- Closes the top and both sides of a pump box on a sheet lifter; front, back and floor belong to a chassis.
- Datum: middle of the box's underside; X to the right, Y to the back.
- Chassis: 326.2 mm wide, 290 mm deep, 168.5 mm high. M3 threads in its top edge at X 0 and ±100, Y ±122, and at X ±154, Y ±88. M5 threads in its sides at Y ±52, Z 24.
- The box stands between two tray ears that reach Z 35.
- Takes a carrying handle with two M5 screws 118 mm apart; the box weighs 13 kg.
- Holds an air-hose clip, M5, on the right side at Y -55, Z 158.
- The box holds 220 V mains. The cover's earth wire goes to an M5 weld stud, 16 mm long, under the lid at X -60, Y -70.
- About 200 W of pump heat must get out. Cutting dust falls from above.
- 200 a year.

With front and back left to the chassis, the cover is a plain U: DC01 sheet, 1.5 mm, laser-cut with all its openings and folded twice. It measures 330 x 290 x 170 mm outside and leaves 0.4 mm a side over the chassis.

Dust falls from above, so the lid has no vents. Each side has 18 slots, 88 x 4 mm, in two columns from Z 42 up, clear of the tray's ears. Both sides together open about 125 cm². Whether that keeps the pump cool is to be tested.

The box is carried by its lid. Ten M3 screws share 128 N, about 13 N each. Their holes are 4 mm, wide enough for ten threads to be found at once. The sides have 6.6 mm holes, through which the M5 screws pass into the chassis. Two 5.5 mm holes take the handle, and a 6.4 mm hole on the right a pressed-in nut for the clip.

Painted joints and screws in wide holes are no sure earth, so the cover has a stud of its own. It is welded on before painting and masked for the coat. It needs no hole, and as a separate part it is not in the program.

CAD program (build123d, mm):

```python
"""Box cover."""

from build123d import *

CLEAR = {3: 3.4, 4: 4.5, 5: 5.5, 6: 6.6, 8: 9}  # ISO 273 clearance holes
BOX_W = 330
BOX_D = 290
BOX_H = 170
BOX_T = 1.5
BOX_R = 1.5
SIDE_SCREW_YS, SIDE_SCREW_Z, LID_HOLE = (-52, 52), 24, 4
LID_SCREWS = [(x, y) for y in (-122, 122) for x in (-100, 0, 100)] + [(x, y) for y in (-88, 88) for x in (-154, 154)]
VENT_L, VENT_W, VENT_Y, VENT_Z, VENT_PITCH, VENT_ROWS = 88, 4, 74, 44, 10, 9
CARRY_SPAN = 118
SIDE_CLIP_AT = (-55, 158)  # the supply hose comes forward along the cover's right side
CLINCH = {3: (4.2, 6.3, 1.5), 4: (5.4, 7.9, 2), 5: (6.4, 8.7, 2)}  # hole, body, height
DOWN = (Align.CENTER, Align.CENTER, Align.MAX)


def folded_section(middle, t, r):
    """Sheet of thickness t along a middle line, with inside radius r at each corner."""
    with BuildSketch() as section:
        with BuildLine():
            FilletPolyline(*middle, radius=r + t / 2)
        trace(line_width=t)
    return section.sketch


def toward(at, way):
    """A place whose z axis points that way."""
    return Plane(origin=at, z_dir=way).location


def vents():
    return [(side * VENT_Y, VENT_Z + row * VENT_PITCH) for side in (-1, 1) for row in range(VENT_ROWS)]


x, top = (BOX_W - BOX_T) / 2, BOX_H - BOX_T / 2
with BuildPart() as cover:
    extrude(Plane.XZ * folded_section([(-x, 0), (-x, top), (x, top), (x, 0)], BOX_T, BOX_R), BOX_D / 2, both=True)
    with BuildSketch(Plane.YZ):
        with Locations(*vents()):
            SlotOverall(VENT_L, VENT_W)
        with Locations(*[(y, SIDE_SCREW_Z) for y in SIDE_SCREW_YS]):
            Circle(CLEAR[6] / 2)
    extrude(amount=BOX_W, both=True, mode=Mode.SUBTRACT)
    with Locations(toward((BOX_W / 2, *SIDE_CLIP_AT), (1, 0, 0))):
        Cylinder(CLINCH[5][0] / 2, BOX_T, align=DOWN, mode=Mode.SUBTRACT)
    with BuildSketch(Plane.XY.offset(BOX_H)):
        with Locations(*LID_SCREWS):
            Circle(LID_HOLE / 2)
        with GridLocations(CARRY_SPAN, 0, 2, 1):
            Circle(CLEAR[5] / 2)
    extrude(amount=-BOX_T, mode=Mode.SUBTRACT)

result = cover.part
```
